A hollow motor shaft joins magnets, brake and reducer in a robot joint, turns at up to 2,150 rpm, and lets a fixed-length cable tube 40 across pass through it. From the back of the front bearing, forward positive, it carries: that bearing (60 bore) from 0 to 10, a lip seal for a 58 shaft from 11.5 to 19.5, and a wave generator at 42, with a 58 pilot 3 deep and six M4 screws on a 51 circle. Behind lie a magnet ring (61 bore) from −13 to −51, a bearing (55 bore) from −64 to −73, a brake disc hub with two flats 52.5 apart from −76 to −100, and a code ring (52 bore) from −103 to −107. The brake holds 16 N m; grease lies in front of the seal, and 800 are needed a year.

The lip seal needs a hard running surface and the bearings need exact seats, so the shaft is 42CrMo4, turned from tube. Its seal land is induction hardened, and land and seats are ground.

The diameters step so that everything slides on from its own end. The 58 land lets the front bearing pass freely to its 60.015 seat. From the rear, the magnet ring passes a 58.5 shoulder and stops against a 63.5 collar at −13. The rear bearing then stops on the 58.5 shoulder.

A 44 bore clears the cable tube by 2 all round and leaves a 7 wall at the front for the M4 threads. Two flats, 52.4 across on a 54 diameter, drive the brake disc. Each is 13 wide, so 16 N m over 24 of length presses their edges with about 24 MPa.

CAD program (CadQuery, mm):

```python
"""Rotor shaft large."""

import math
import cadquery as cq

LEAD_IN = 0.5
SLIP = 0.04  # pilots and spigots, off the shaft
TIGHT = 0.015  # bearing seats
PITCH = {4: 0.7}

stack, winding = 38, 11
front_bore, front_width = 60, 10
rear_bore, rear_width = 55, 9
seal = (58, 72, 8)  # shaft seal: land, outside, width
bore = 44
shield = 9
brake_length = 26
shaft_end = 42

stack_front = -winding - 2
stack_rear = stack_front - stack
shield_spigot = 3
housing_end = stack_rear - winding - 2 - shield_spigot
rear_seat = housing_end + shield_spigot - rear_width
shield_back = housing_end - shield
brake_back = shield_back - brake_length
seal_seat = front_width + 1.5
magnet_seat = front_bore + 1
flats = rear_bore - 3


def shaft_profile():
    """The seal's land is thinner than the front bearing's seat, so the bearing passes it freely."""
    front, rear, land, c = (front_bore + TIGHT) / 2, (rear_bore + TIGHT) / 2, seal[0] / 2, LEAD_IN
    collar, magnet, shoulder, end = front_bore / 2 + 1.75, (magnet_seat - SLIP) / 2, rear_bore / 2 + 1.75, brake_back - 5
    inner, drive, relief = bore / 2, (flats - SLIP) / 2, rear_bore / 2 - 0.5
    return [
        (inner + 0.3, shaft_end), (inner, shaft_end - 0.3),
        (inner, end + 0.3), (inner + 0.3, end),
        (drive - 0.4, end), (drive, end + 0.4),
        (drive, brake_back - 1),
        (relief - 0.3, brake_back - 1), (relief, brake_back - 0.7),
        (relief, rear_seat - 1),
        (rear, rear_seat), (rear, rear_seat + rear_width),
        (shoulder, rear_seat + rear_width), (shoulder, stack_rear - 1),
        (magnet - c, stack_rear - 1), (magnet, stack_rear - 1 + c),
        (magnet, stack_front),
        (collar, stack_front), (collar, 0),
        (front, 0), (front, front_width),
        (land, seal_seat),
        (land, shaft_end - c), (land - c, shaft_end),
    ]


def shaft_flats():
    """Across the two flats that drive the brake disc, and where they end."""
    return flats + 0.4, shield_back + 0.5


across, end = shaft_flats()
part = cq.Workplane("XZ").polyline(shaft_profile()).close().revolve(360, (0, 0), (0, 1))

part = part.cut(
    cq.Workplane("XY", origin=(0, 0, end))
    .pushPoints([(0, s * (across / 2 + 3)) for s in (-1, 1)])
    .rect(rear_bore, 6)
    .extrude(-50)
)

# Wave generator screws, M4x10. Threads are plain, at the major diameter.
d, length, grip = 4, 10, 4
depth = math.ceil(length - grip + 1.5 * PITCH[d] + 0.3)
places = cq.Workplane("XY", origin=(0, 0, shaft_end)).polarArray((seal[0] + bore) / 4, 0, 360, 6)
threads = places.circle(d / 2).extrude(-depth)
cores = places.circle(d / 2 - PITCH[d] / 2).extrude(-depth - 3 * PITCH[d])
part = part.cut(threads).cut(cores)

result = part
```
